This part forms the air chamber above the diaphragm of a small pump in a pipette controller. Origin: the diaphragm's centre, on the top face of the frame below; z up.

- Frame: 20 x 22 mm (x, y). In its 0.75 mm recess lies the diaphragm's 1 mm thick rim, 17.2 mm outside and 13.8 inside, to be pressed flush.
- A 7 mm clamp on the diaphragm moves; its top goes from z 0.4 to 2.0. Each stroke shifts 140 mm³.
- A 17.2 mm rubber valve sheet lies on top, with round-ended flaps 3.2 mm wide. The inlet flap, at x -2.25, y 3.9, hinges 2.2 mm toward -x and swings down 0.8 mm. The outlet flap, at x 4.5, y 0, closes down onto this part.
- Four 1.7 mm screws at x, y ±7.5 pass from a cover into the frame.
- Foam pads are glued to the y sides.
- Blocked, the pump must reach 15 kPa, sucking or blowing.
- Clean air only. 10,000 a year.

Air left in the chamber at the top of the stroke only expands and shrinks, which costs pressure. The chamber is therefore just 2.4 mm deep, 0.4 mm above the clamp's highest point. Another millimetre would add about 125 mm³, nearly a whole stroke. It narrows from 14.4 mm at the diaphragm to 12.6 mm at the roof.

The plate is moulded in ABS, which stays flat and takes the pads' adhesive. Its lower face presses the diaphragm's rim over a ring 1.4 mm wide, until it meets the frame.

The roof is 1.1 mm thick and has two different ports. The inlet's has the flap's own shape, 0.8 mm larger, so the flap can swing down into it and air can pass round it. The outlet's is a 1.6 mm hole, which the 3.2 mm flap covers with 0.8 mm to spare all round.

The screw holes are 1.9 mm, so the threads grip only in the frame and pull the stack together.

CAD program (OpenSCAD, mm):

```openscad
// Chamber plate.

$fn = 96;

PUMP_L = 20;
PUMP_W = 22;
PUMP_SCREW = 7.5;
CHAMBER_T = 3.5;
CHAMBER_D = 14.4;
CHAMBER_H = 2.4;
FLAP_R = 4.5;
FLAP_ANGLE = 120;
FLAP_W = 3.2;
FLAP_ROOT = 2.2;
FLAP_SLIT = 0.8;
SMALL_CLEAR = 1.9;
OUTLET = [FLAP_R, 0];
INLET = FLAP_R * [cos(FLAP_ANGLE), sin(FLAP_ANGLE)];
CHAMBER_DRAFT = 0.9;
eps = 0.01;

module pump_plate(z0, z1, hole) {
    corner = 3;
    height = z1 - z0;
    difference() {
        translate([0, 0, z0])
            hull()
                for (x = [-1, 1], y = [-1, 1])
                    translate([x * (PUMP_L / 2 - corner), y * (PUMP_W / 2 - corner), 0])
                        cylinder(h = height, r1 = corner, r2 = corner - height * tan(1));
        for (x = [-1, 1], y = [-1, 1])
            translate([x * PUMP_SCREW, y * PUMP_SCREW, 0])
                cylinder(h = 20, d = hole, center = true);
    }
}

// A flap over a port at the origin; its root lies toward -y.
module flap_outline(grow) {
    width = FLAP_W + 2 * grow;
    difference() {
        union() {
            circle(d = width);
            translate([-width / 2, -FLAP_ROOT])
                square([width, FLAP_ROOT]);
        }
        translate([-4.5, -FLAP_ROOT - 2])
            square([9, 2]);
    }
}

module inlet_outline() {
    translate(INLET)
        rotate(-90)
            flap_outline(FLAP_SLIT);
}

module chamber() {
    top_r = CHAMBER_D / 2 - CHAMBER_DRAFT;
    difference() {
        pump_plate(0, CHAMBER_T, SMALL_CLEAR);
        translate([0, 0, -eps])
            cylinder(h = CHAMBER_H + eps,
                     r1 = CHAMBER_D / 2 + eps * CHAMBER_DRAFT / CHAMBER_H,
                     r2 = top_r);
        translate([0, 0, CHAMBER_H])
            linear_extrude(CHAMBER_T - CHAMBER_H + eps)
                inlet_outline();
        // The inlet opens into the chamber where the two overlap.
        translate([0, 0, CHAMBER_H - eps])
            linear_extrude(2 * eps)
                intersection() {
                    inlet_outline();
                    circle(top_r);
                }
        translate(OUTLET)
            cylinder(h = 20, r = 0.8, center = true);
    }
}

chamber();
```
